On the roof of a drone's 50 litre water tank stands a plastic neck with an M50 x 2 outside thread that runs 22 mm down from its flat rim, and this cap closes it against spray and dust. Crews open it by hand with wet gloves, and it must let the tank breathe slowly as it warms and cools; the air that replaces pumped water comes in elsewhere, through the open filler. The yearly need is 100.

It is a round, threaded piece needed 100 times a year, so I turn it from bar; a mould with an unscrewing core would not pay. Acetal cuts a clean thread, hardly swells in water and runs freely on a plastic neck.

The cap bears on the neck's rim and its skirt reaches 22 mm down, the full length of the thread. At 60 mm outside diameter the skirt is 5 mm thick over the thread. For wet gloves I mill 24 flutes round it, 0.8 mm deep, which leaves 4.2 mm of wall. They stop 5 mm above the lower edge, so that a plain rim remains.

The top is 3 mm thick, with a low boss in the middle. A 2 mm hole through the boss is the breather. It is enough for slow changes of temperature but far too small for the pump's flow, which the brief leaves to the filler.

The part in FreeCAD (millimetres):

```python
"""Tank cap. Its origin is the face that bears on the neck."""

import math
import FreeCAD as App
import Part
from FreeCAD import Vector

VENT_NECK = 50
CAP_D = 60
CAP_H = 25
CAP_FLUTES = 24
UP = Vector(0, 0, 1)


def sin(degrees):
    return math.sin(math.radians(degrees))


def cos(degrees):
    return math.cos(math.radians(degrees))


def ring_of(pcd, count, z):
    return [Vector(pcd / 2 * cos(360 * k / count), pcd / 2 * sin(360 * k / count), z) for k in range(count)]


def turned(profile):
    """A round body from its (radius, height) outline."""
    points = [Vector(r, 0, z) for r, z in profile]
    face = Part.Face(Part.makePolygon(points + points[:1]))
    return face.revolve(Vector(0, 0, 0), UP, 360)


TANK_CAP_OUTSIDE = [(CAP_D / 2, 3 - CAP_H), (CAP_D / 2, 1), (CAP_D / 2 - 2, 3), (9, 3), (8, 4.5)]
TANK_CAP_FLUTES = [Part.makeCylinder(6 / 2, CAP_H - 5, point, -UP) for point in ring_of(CAP_D + 4.4, CAP_FLUTES, 3)]

neck = VENT_NECK / 2
part = turned([(0, 0), (neck, 0), (neck, 3 - CAP_H), *TANK_CAP_OUTSIDE, (0, TANK_CAP_OUTSIDE[-1][1])])
part = part.cut(TANK_CAP_FLUTES)
part = part.cut(Part.makeCylinder(1, 2 * CAP_H, Vector(0, 0, -CAP_H)))  # breather

result = part
Part.show(result)
```
